Inside a roller's drum, two gears link a vibrating shaft to its motor. Design the open housing round them; a separate 7 mm cover with a 2 mm spigot closes it and carries the 4 kg motor.

Datum: the face of the iron hub that you bolt to, with the first shaft's axis horizontal.
- The hub has an 82.55 mm bore, an O-ring under its face, and six M6 threads on a 158 mm circle from 30 degrees.
- The second shaft lies level with the first, 130 mm off.
- The gears are 134 mm across their tips; their teeth stand 7 to 19 mm from the datum.
- A wheel motor begins at 33 mm. The window that you pass through is 180 mm high; the drum's inside has 230 mm radius.

Oil arrives only as splash through the shaft's bearing. The motor shakes with 280 N. 800 a year.

Depth is scarce: 33 mm, less the cover. The case is 23 mm high, so with the cover on it 3 mm remain to the wheel motor.

I mill it from 6061-T6 plate. A casting would need the same faces and pilot machined on both sides, and 800 a year hardly repay a tool.

The gear room has 70 mm radius, 3 mm over the teeth. The outside has 87 mm, which gives a 17 mm rim for seal and M6 screws, 174 mm high in the 180 mm window. A pilot 6 mm deep centres it on the hub.

The floor is 5 mm thick with a 72 mm hole for the shaft. The hole's lower edge lies 34 mm above the room's lowest point, so it holds back a pool in which both gears dip.

Four of the hub's six threads are used; the other two face the motor and fall inside the gear room. Six more M6 threads hold the cover, whose O-ring lies in a groove 1.6 mm deep, from 71.5 to 74.4 mm radius. A plain step at the room's edge would leave the cover's 2 mm spigot only 0.4 mm of wall to centre on, which the broken edges would use up, and this spigot sets the distance between the gears. The 1.5 mm land inside the groove gives the spigot its full 2 mm of wall, and 1.3 mm remain between the groove and the nearest screw holes.

The part in FreeCAD (millimetres):

```python
"""Gear case. It stands on the housing's hub, whose face is z = 0; the shafts run along z, and y is up in the machine. The rim of its bore holds back 0.06 litre round the gears, which the splash through the bearing keeps up."""

import math
import FreeCAD as App
import Part
from FreeCAD import Vector

CLEAR = {3: 3.4, 4: 4.5, 5: 5.5, 6: 6.6, 8: 9, 10: 11, 12: 13.5, 16: 17.5, 20: 22}
SEAL_GROOVE = (71.5, 74.4, 1.6)  # for the cover's O-ring: radii and depth; the cord of 2 is squeezed 20%, and the land inside centres the cover's spigot
SAE_A_PILOT = 82.55
MODULE = 2
TEETH = 65
CASE_R, CASE_ROOM, CASE_SCREW_R, CASE_BORE = 87, 70, 79, 72
CASE_FLOOR = 5
CASE_HIGH = 23
RUNNING_PLAY = 0.08


def polar(radius, angle):
    return radius * math.cos(math.radians(angle)), radius * math.sin(math.radians(angle))


def circle_of(count, radius, start=0):
    return [polar(radius, start + 360 * k / count) for k in range(count)]


def blind(d, mouth, way, deep, drill=None):
    """A drilled hole with its point; with drill, it is tapped to d for deep and drilled on at the core size."""
    core, bottom = drill or (d, deep)
    mouth, way = Vector(*mouth), Vector(*way)
    thread = Part.makeCylinder(d / 2, deep + 1, mouth - way, way)
    drilled = Part.makeCylinder(core / 2, bottom, mouth, way)
    point = Part.makeCone(core / 2, 0, 0.3 * core, mouth + way * bottom, way)
    return thread.multiFuse([drilled, point]).removeSplitter()


def around(at, points):
    return [(at[0] + x, at[1] + y) for x, y in points]


GEAR_CENTRES = MODULE * TEETH
NOSE_SCREWS = circle_of(6, CASE_SCREW_R, 30)  # in the housing's hub; the gear case takes four of them
CASE_SCREWS = NOSE_SCREWS[1:5]
CASE_LID_SCREWS = [(GEAR_CENTRES / 2, side * CASE_SCREW_R) for side in (1, -1)] + around((GEAR_CENTRES, 0), circle_of(6, CASE_SCREW_R, -90)[:4])
HUB_THREAD = (15.5, 18.5)  # tapped, drilled
COVER_PILOT = 6


def case_outline(radius, z=0):
    """Round both gears; the origin is the axle, and the motor lies on +x."""
    a, b = Vector(0, -radius, z), Vector(GEAR_CENTRES, -radius, z)
    c, d = Vector(GEAR_CENTRES, radius, z), Vector(0, radius, z)
    edges = [
        Part.LineSegment(a, b).toShape(),
        Part.Arc(b, Vector(GEAR_CENTRES + radius, 0, z), c).toShape(),
        Part.LineSegment(c, d).toShape(),
        Part.Arc(d, Vector(-radius, 0, z), a).toShape(),
    ]
    return Part.Face(Part.Wire(edges))


pilot = SAE_A_PILOT - RUNNING_PLAY
case = case_outline(CASE_R).extrude(Vector(0, 0, CASE_HIGH))
case = case.fuse(Part.makeCylinder(pilot / 2, COVER_PILOT, Vector(0, 0, -COVER_PILOT))).removeSplitter()
case = case.cut(case_outline(CASE_ROOM, CASE_FLOOR).extrude(Vector(0, 0, CASE_HIGH)))

inner, outer = [case_outline(r, CASE_HIGH - SEAL_GROOVE[2]).extrude(Vector(0, 0, SEAL_GROOVE[2])) for r in SEAL_GROOVE[:2]]
case = case.cut(outer.cut(inner))

case = case.cut(Part.makeCylinder(CASE_BORE / 2, COVER_PILOT + CASE_HIGH + 2, Vector(0, 0, -COVER_PILOT - 1)))
for x, y in CASE_SCREWS:
    case = case.cut(Part.makeCylinder(CLEAR[6] / 2, CASE_HIGH + 2, Vector(x, y, -1)))
for x, y in CASE_LID_SCREWS:
    case = case.cut(blind(6, (x, y, CASE_HIGH), (0, 0, -1), HUB_THREAD[0], (5, HUB_THREAD[1])))

result = case
Part.show(result)
```
